- The front board of a toy workbench: it carries three gears and a small vise, and steadies the front legs. 20,000 a year.
- Datum: bench centre line and the worktop's underside; x to the right, depths downwards.
- Legs 28 mm wide at x = ±153; one 12 mm bolt into each, 36 down. Its 32 mm shank needs at least 18 in the leg.
- Gear axles at x = -108.5, -65 and -21.5, 26.5 down: 12 mm threads with 16 mm shoulders that seat on the front. The thread is 26 long and takes a 14 mm nut behind.
- Vise axis at x = 81, 30.5 down: a 12 mm spindle, 8 mm sliding guides 29 to either side, and 6 mm glued dowels at (-16, 11 below) and (16, 11 above) the axis.
- Worktop ends at x = ±183; tray 163 down.
- A child leans on the worktop's front edge with 100 N.

The axle thread sets the thickness: 26 mm less a 14 mm nut leaves 12 at most. I use 9 mm plywood, which does not split between a row of holes as a solid board might.

The board is 360 x 56 mm and its straight top edge bears under the worktop. That props the worktop's front edge: 100 N at mid-span gives 7,650 / (9 x 56² / 6) = 1.6 MPa.

Holes differ by job. The axles get 12.2 mm, because they hold the gears' centres and the 16 mm shoulder needs wood to sit on. Frame bolts get 12.5, the spindle 13, so that only its own thread guides it, and the 8 mm guides 8.5. The dowels fit closely for glue.

The holes are routed in one set-up, so the gear centres depend on the machine and not on a jig. Lower corners have an 8 mm radius, the long edges 1 mm; then it is painted.

The part in OpenSCAD (millimetres):

```openscad
/*
Apron, seen from the front: x from the bench's centre line, y up from the floor.

The worktop's underside is at y = 244, so a depth in the brief is 244 - y. The front face is at z = 9.
*/

$fn = 96;

PLY = 9; // thickness of the plywood
EASE = 1; // radius along the edges of both faces
ROUND = 2; // radius at the upper corners
PLAY = 0.5; // running fits in wood
THREAD = 12;
CLEAR = THREAD + PLAY;
LEG_X = 153;
LEG_H = 244;
APRON_L = 360;
APRON_H = 56;
APRON_R = 8;
APRON_BOLT_Z = 208;
GRID = 43.5;
CENTRES = GRID;
GEAR_X = -65;
GEAR_Z = 217.5;
GEAR_XS = [for (k = [-1, 0, 1]) GEAR_X + k * CENTRES];
AXLE_HOLE = THREAD + 0.2; // a close hole keeps the gears' centres and carries the shoulder
VISE_X = 81;
VISE_Z = 213.5;
SPINDLE_HOLE = THREAD + 2 * PLAY;
GUIDE_D = 8;
GUIDE_X = 29;
GUIDES = [[-GUIDE_X, 0], [GUIDE_X, 0]];
DOWEL_D = 6;
DOWELS = [[-16, -11], [16, 11]];
APRON_HOLES = [for (x = [-LEG_X, LEG_X]) [x, APRON_BOLT_Z]];
AXLES = [for (x = GEAR_XS) [x, GEAR_Z]];
EPS = 0.1;

// disc of radius r with both rims eased
module corner(r) {
    rotate_extrude()
        hull() {
            square([r - EASE, PLY]);
            for (z = [EASE, PLY - EASE])
                translate([r - EASE, z]) circle(r = EASE);
        }
}

module board() {
    hull()
        for (side = [-1, 1]) {
            translate([side * (APRON_L / 2 - APRON_R), LEG_H - APRON_H + APRON_R, 0])
                corner(APRON_R);
            translate([side * (APRON_L / 2 - ROUND), LEG_H - ROUND, 0])
                corner(ROUND);
        }
}

module holes(d, points = [[0, 0]]) {
    for (p = points)
        translate([p.x, p.y, -EPS])
            cylinder(d = d, h = PLY + 2 * EPS);
}

difference() {
    board();
    holes(CLEAR, APRON_HOLES);
    holes(AXLE_HOLE, AXLES);
    // spindle, guides and dowels
    translate([VISE_X, VISE_Z, 0]) {
        holes(SPINDLE_HOLE);
        holes(GUIDE_D + PLAY, GUIDES);
        holes(DOWEL_D, DOWELS);
    }
}
```
